An upright −80 °C sample freezer, built 1,500 times a year, needs the outer left side of its foam-filled cabinet, with the outer face 555 mm from the centre line. Measured back from the door's sealing face and up from mid-height, it meets a plastic front frame at 3 mm, whose inner lip lies 21.5 mm in from the wall's outer face, the back panel's inside at 869 mm, and the roof and floor sheets at ±759 mm. The door's keeper pulls forward with up to 1,300 N on two M8 screws at 58 mm, ±15 mm high, which enter a 60 × 100 mm steel plate glued inside, and its post has a head 15 mm across and 0.8 mm thick at 35 mm and mid-height, between keeper and plate. A vacuum panel 20 mm thick, also glued inside, covers the wall from 130 to 830 mm back and ±550 mm high; the outside is washed with water and 70% ethanol.

The wall closes one side of the foam space, joins the panels round it and passes the latch's pull into the cabinet. It is 1 mm galvanised steel, laser-cut and folded, then powder coated once the shell is welded. The foam bonds to its margins and, further in, to the vacuum panel glued on it, and so stiffens it all; the sheet can stay thin: 0.866 × 1.518 m × 7.85 kg/m² ≈ 10 kg before its flanges.

All four edges have 20 mm flanges folded inward. They give roof and back a lap for spot welds, and floor and frame a face to bond to. At the front, 20 mm ends 1.5 mm short of the frame's lip.

A 17 mm hole takes the post's head within the sheet's thickness, so the keeper sits flat. The two 9 mm holes clear the M8 screws. The pull therefore reaches the sheet through the glued plate, and even with no help from the screws' clamping the glue sees only 1,300/5,600 ≈ 0.23 MPa.

The model, in build123d:

```python
"""Left wall. The origin is the middle of its outer face, 436 mm behind the door's sealing face; x runs to the rear, y up, z into the cabinet."""

from build123d import *

CAB_H = 1520
DEPTH = 870
SKIN = 1
LAP = 20
FRAME_T = 3
BOLT_PITCH = 30
KEEPER_Y = 35
KEEPER_BOLTS = 23
Y = Vector(0, 1, 0)
Z = Vector(0, 0, 1)
BOTH = (-1, 1)
CUT = Mode.SUBTRACT


def block(x0, x1, y0, y1, z0, z1, mode=Mode.ADD):
    with Locations(((x0 + x1) / 2, (y0 + y1) / 2, (z0 + z1) / 2)):
        Box(abs(x1 - x0), abs(y1 - y0), abs(z1 - z0), mode=mode)


def rod(d, z0, z1, places=((0, 0),), mode=Mode.ADD):
    with Locations(*places), Locations((0, 0, (z0 + z1) / 2)):
        Cylinder(d / 2, abs(z1 - z0), mode=mode)


def pierce(d, places, reach=4):
    rod(d, -reach, reach, places, CUT)


def bent(points, t, y0, y1, r=None):
    """Sheet bent to a section in x, z: the points follow one face, the metal lies to their left."""
    p = [Vector(*q) for q in points]
    n = [Z.cross(b - a).normalized() for a, b in zip(p, p[1:])]
    q = [c + (a + b) * (t / (1 + a.dot(b))) for c, a, b in zip(p, n[:1] + n, n + n[-1:])]
    with BuildPart() as sheet:
        with BuildSketch(Plane.XZ.offset(-y0)) as section:
            Polygon(*p, *q[::-1], align=None)
            for k in range(1, len(p) - 1):
                outside, inside = (p[k], q[k]) if n[k - 1].cross(n[k]).Z > 0 else (q[k], p[k])
                fillet(section.vertices().sort_by_distance(inside)[0], r or t)
                fillet(section.vertices().sort_by_distance(outside)[0], (r or t) + t)
        extrude(amount=y1 - y0, dir=Y)
    return sheet.part


def pan(w, d, t, walls, lips=(0, 0, 0, 0)):
    """A folded pan. Walls toward +x, +y, -x, -y (negative: folded down); lips turn in (negative: out)."""
    edge = (w / 2, d / 2) * 2
    flat = [e - 2 * t * bool(h) for e, h in zip(edge, walls)]
    with BuildPart() as sheet:
        block(-flat[2], flat[0], -flat[3], flat[1], 0, t)
        for k, (e, wall, lip) in enumerate(zip(edge, walls, lips)):
            if not wall:
                continue
            h, beside = abs(wall), ((k - 1) % 4, (k + 1) % 4)
            a, b = (flat[j] for j in beside)
            ear_a, ear_b = (flat[j] + 0.85 * t * (walls[j] * wall > 0) for j in beside)  # ears close the corners
            lip_a, lip_b = (edge[j] - 2 * h if k % 2 and lips[j] > 0 else flat[j] for j in beside)  # lips stop short for the punch
            with Locations(Rot(0, 0, 90 * k) * (Pos() if wall > 0 else Pos(0, 0, t) * Rot(180, 0, 0))):
                add(bent([(e - 3 * t, 0), (e, 0), (e, 3 * t)], t, -a, b))
                block(e - t, e, -ear_a, ear_b, 2 * t, h - 2 * t * bool(lip))
                if lip:
                    top = h if lip > 0 else h - t
                    add(bent([(e, h - 3 * t), (e, top), (e - lip, top)], t, -lip_a, lip_b))
    return sheet.part


SIDE_Y, SIDE_D = (FRAME_T + DEPTH - SKIN) / 2, DEPTH - SKIN - FRAME_T
PAIR = [(s * BOLT_PITCH / 2, 0) for s in BOTH]
hand = 1
holes = [(17, KEEPER_Y, 0), *[(9, KEEPER_Y + KEEPER_BOLTS, dz) for dz, _ in PAIR]]

with BuildPart() as wall:
    add(pan(SIDE_D, CAB_H - 2 * SKIN, SKIN, (LAP,) * 4))
    for d, y, z in holes:
        pierce(d, [(hand * (y - SIDE_Y), z)])

result = wall.part
```
